This bracket holds a caged ladder module off a tapered mast; two of them, 1,000 mm apart, carry each module.

Datum: middle of the ladder on the rungs' centre line, x toward the mast, y sideways.
- Ladder stiles: flat outer faces at y = ±234, with an M12 bolt through each at x = 5. Each stile's outstanding leg begins at x = -21.
- Mast: two upright lugs, 8 mm thick and 100 high, end at x = 155.5. These ends stand at y = ±112 low on the mast and draw in to ±69 at the top. One bracket must suit all.
- Toes: keep a space 230 wide clear to x = 137.

Worst load, a 1,500 N climber at the back of a resting floor: each stile bolt brings about 600 N down and 800 N toward or away from the mast. Outdoors. 1,680 a year.

One bar has to go from wide stiles to narrow lugs without crossing the space for toes. Flat bar 50 × 8, bent four times, does it in one piece. The arms lie on the stiles, turn in at 45° and meet a straight back whose face is at x = 147.5. The back is flat for about 250 mm, so the lugs land on it at every height of the mast.

The bar stands on edge, which suits the vertical load. The level load decides the material: 800 N × 165 mm from the arm to the innermost lug, over 533 mm³, is 248 MPa. With the twist from the vertical load it is about 295 MPa. S235 would yield; S355 holds.

The arms end at x = -14, 7 mm short of the stile's leg. They are long enough to spring a little to the ladder's real width. The 14 mm bolt holes are drilled in a jig after bending, so that bending errors don't move them. The bar is galvanised with the shaft.

The part in CadQuery (millimetres):

```python
"""Crossbar."""

from math import radians, tan
import cadquery as cq

HOLE_M12 = 14
STILE = 50
STILE_T = 4
RUNG_D = 25
RUNG_L = 460
LADDER_W = RUNG_L + 2 * STILE
SETTING_GAUGE = 30
CROSSBAR_W, CROSSBAR_T, CROSSBAR_R = 50, 8, 24  # flat bar, bent round the climber's toes; its arms spring to the ladder's width
CROSSBAR_BACK, CROSSBAR_SPLAY, CROSSBAR_END, TOE_ROOM = 270, 45, 19, 160  # its end past the bolt; from the rung's front to its back


def bent_flat(corners, radius, width, thickness):
    """Flat bar, bent the easy way; the corners of its centre line lie in the xy plane, and the first run goes along x."""
    path = cq.Wire.makePolygon([cq.Vector(*corner) for corner in corners]).fillet(radius)
    return cq.Workplane("YZ", origin=corners[0]).rect(thickness, width).sweep(path)


def crossbar_line():
    """The origin is on the rungs' line, in the middle of the ladder."""
    end, back, side = SETTING_GAUGE - STILE / 2 - CROSSBAR_END, TOE_ROOM - RUNG_D / 2 + CROSSBAR_T / 2, (RUNG_L + CROSSBAR_T) / 2 + STILE_T
    half = [(end, side), (back - (side - CROSSBAR_BACK / 2) / tan(radians(CROSSBAR_SPLAY)), side), (back, CROSSBAR_BACK / 2)]
    return [(x, -y, 0) for x, y in half] + [(x, y, 0) for x, y in reversed(half)]


bolt_holes = (
    cq.Workplane("XZ", origin=(SETTING_GAUGE - STILE / 2, 0, 0))
    .circle(HOLE_M12 / 2)
    .extrude(LADDER_W / 2, both=True)
)

result = bent_flat(crossbar_line(), CROSSBAR_R, CROSSBAR_W, CROSSBAR_T).cut(bolt_holes)
```
